- This gear drives the crank shaft that lifts a 1,000 kg rack on a warehouse robot.
- Mating pinion: 21 teeth, module 3, 20 degree pressure angle, on a shaft 105 mm away. The ratio has to be 7:3.
- Datum along the shaft: the inner face of the rib that holds the bearing. The pinion's teeth run from 6 to 40 mm from it.
- Shaft seat: 36 mm h6, up to a 40 mm shoulder that lies 76 mm from the datum, with a key 10 wide and 8 high that stands 3 mm out of the shaft.
- Room: a floor plate lies 80 mm below the shaft's axis.
- Torque: 350 N m in each lift, 550 N m at the motor's limit. It turns half a turn and back.
- Open and greased, in dusty air. 1,500 a year.

A ratio of 7:3 with 21 teeth gives 49 teeth and a tip diameter of 153 mm, 3.5 mm clear of the floor plate. The 30 mm face lies inside the pinion's 34 mm, so small axial errors cost no contact.

At 550 N m the tooth force is 550 / 0.0735 = 7.5 kN, about 200 MPa of root bending. Hence 16MnCr5, hobbed and case-hardened, which also resists wear in dust.

The key sets the hub. It carries 550 / 0.018 = 30.6 kN on a 3 mm high flank. A hub only as long as the teeth would take a 28 mm key and see about 570 MPa. The 68 mm hub takes a 63 mm key and sees about 190. An M6 set screw in the hub bears on the key. Six 22 mm holes in the web save 0.5 kg.

The model, in CadQuery:

```python
"""Lift gear. z = 0 is the toothed end face, 8 mm from the rib's inner face; the hub points away from the rib."""

import math
import cadquery as cq

GEAR_SEAT_D = 36
KEYS = {5: (5, 3, 2.3), 6: (6, 3.5, 2.8), 8: (7, 4, 3.3), 10: (8, 5, 3.3)}  # DIN 6885, by width: height, depth in the shaft and in the hub
LIFT_MODULE = 3
GEAR_TEETH = 49
BACKLASH = 0.12
GEAR_W = 30
GEAR_L = 68
GEAR_HUB_D = 58
GEAR_HOLE_R = 49


def polar(r, angle):
    return (r * math.cos(math.radians(angle)), r * math.sin(math.radians(angle)))


def gear_outline(module, teeth):
    """Involute teeth of 20 degrees, one of them on +x."""
    pitch, pressure = module * teeth / 2, math.radians(20)
    base, tip, root = pitch * math.cos(pressure), pitch + module, pitch - 1.25 * module

    def half(r):
        roll = math.acos(min(base / r, 1))
        return math.degrees((math.pi * module / 2 - BACKLASH) / (2 * pitch) + math.tan(pressure) - pressure - math.tan(roll) + roll)

    radii = [root + (tip - root) * f for f in (0, 0.1, 0.3, 0.6, 1)]
    step = 360 / teeth
    outline = cq.Workplane("XY").moveTo(*polar(root, -half(root)))
    for k in range(teeth):
        mid = step * k
        outline = (
            outline
            .spline([polar(r, mid - half(r)) for r in radii[1:]], includeCurrent=True)
            .threePointArc(polar(tip, mid), polar(tip, mid + half(tip)))
            .spline([polar(r, mid + half(r)) for r in radii[-2::-1]], includeCurrent=True)
            .threePointArc(polar(root, mid + step / 2), polar(root, mid + step - half(root)))
        )
    return outline.close()


def key_width(d):
    """Of the DIN 6885 key for that shaft."""
    return 5 if d <= 17 else 6 if d <= 22 else 8 if d <= 30 else 10


def keyway_top(d):
    """How far a hub's keyway reaches from the axis."""
    return d / 2 + KEYS[key_width(d)][2]


def keyway(d, length):
    """A hub's keyway toward +x."""
    return cq.Workplane("XY").box(keyway_top(d), key_width(d), length, centered=(False, True, False))


SET_SCREW_Z = (GEAR_W + GEAR_L) / 2

gear = (
    gear_outline(LIFT_MODULE, GEAR_TEETH)
    .extrude(GEAR_W)
    .union(cq.Workplane("XY").circle(GEAR_HUB_D / 2).extrude(GEAR_L))
    .faces(">Z").workplane().hole(GEAR_SEAT_D)
    .edges("%CIRCLE").edges(cq.selectors.RadiusNthSelector(0)).chamfer(0.5)
    .cut(keyway(GEAR_SEAT_D, GEAR_L))
    .cut(cq.Workplane("XY").polarArray(GEAR_HOLE_R, 30, 360, 6).circle(22 / 2).extrude(GEAR_W))
    .cut(cq.Workplane("YZ").center(0, SET_SCREW_Z).circle(6 / 2).extrude(GEAR_HUB_D))
)

result = gear
```
